A driverless pallet carrier has a 45 kg battery, 340 mm wide and 700 mm long, that slides out lengthwise for service. Design the runner that carries and guides one side of it; 200 are needed a year. Measured from the top of the 2 mm floor plate and from the carrier's centreline, the battery's underside lies 103 mm up and its flank 170 mm out, with 1.5 mm of play. The runner fills the 1,080 mm between two upright bulkheads and should also stiffen the floor plate between them. A floor camera needs the space within 60 mm of the centreline, and wheel motors pass through the floor from 205 mm outward. Half the battery's weight, 220 N, rests on each runner, indoors and in some dust.

One strip can carry, guide and stiffen if it is folded to a step. I use 2 mm S235 sheet, laser-cut and bent, which welds readily to floor and bulkheads.

The ledge is 40 mm wide, at 103 mm. Its outer edge turns up by 32 mm, with the guiding face 171.5 mm from the centreline, which gives the 1.5 mm of play. Its inner edge turns down to the floor 131.5 mm out, clear of the camera. That web stands on edge, 103 mm high, so it stiffens the thin floor far more than a flat strip would.

The ledge overhangs the web by less than 40 mm. Even with all the load at the battery's edge, 220 N x 38 mm spread over 700 mm of 2 mm sheet gives about 18 MPa. The length is 1,080 mm, from bulkhead to bulkhead.

The model, in build123d:

```python
"""Battery rail."""

from functools import cache
from build123d import *

CLEARANCE = 30  # ground to the floor plate's underside
FLOOR_T = 2
PLINTH_TOP = 135
FLOOR_Z = CLEARANCE + FLOOR_T
TUBE = 80
CASTOR_X = 500
BULKHEAD_X = CASTOR_X + TUBE / 2
BATTERY = (700, 340, 135)
BATTERY_PLAY = 1.5
BATTERY_Z = PLINTH_TOP
BATTERY_BAY_Y = BATTERY[1] / 2 + BATTERY_PLAY
RUNNER_T = 2
RUNNER_LEDGE = 40
RUNNER_SIDE = 32


def folded(points, t, r):
    """Section of bent sheet: the points run along one face, the metal lies to their left, r is the inside radius."""
    face = [Vector(p) for p in points]
    ways = [(b - a).normalized() for a, b in zip(face, face[1:])]
    left = [Vector(-w.Y, w.X) for w in ways]
    mitres = [left[0], *((a + b) / (1 + a.dot(b)) for a, b in zip(left, left[1:])), left[-1]]
    back = [p + m * t for p, m in zip(face, mitres)]
    outer = [a.cross(b).Z > 0 for a, b in zip(ways, ways[1:])]
    with BuildSketch() as section:
        with BuildLine():
            FilletPolyline(*face, radius=[r + t * o for o in outer])
            FilletPolyline(*back, radius=[r + t * (not o) for o in outer])
            Line(face[0], back[0])
            Line(face[-1], back[-1])
        make_face()
    return section.sketch


@cache
def make_battery_rail():
    """A stepped runner between the bulkheads: it stands on the floor plate and stiffens it."""
    inner, ledge = BATTERY_BAY_Y - RUNNER_LEDGE, BATTERY_Z - FLOOR_Z
    with BuildPart() as rail:
        extrude(Plane.YZ * folded([(BATTERY_BAY_Y, ledge + RUNNER_SIDE), (BATTERY_BAY_Y, ledge), (inner, ledge), (inner, 0)], RUNNER_T, 2), BULKHEAD_X, both=True)
    return rail.part


result = make_battery_rail()
```
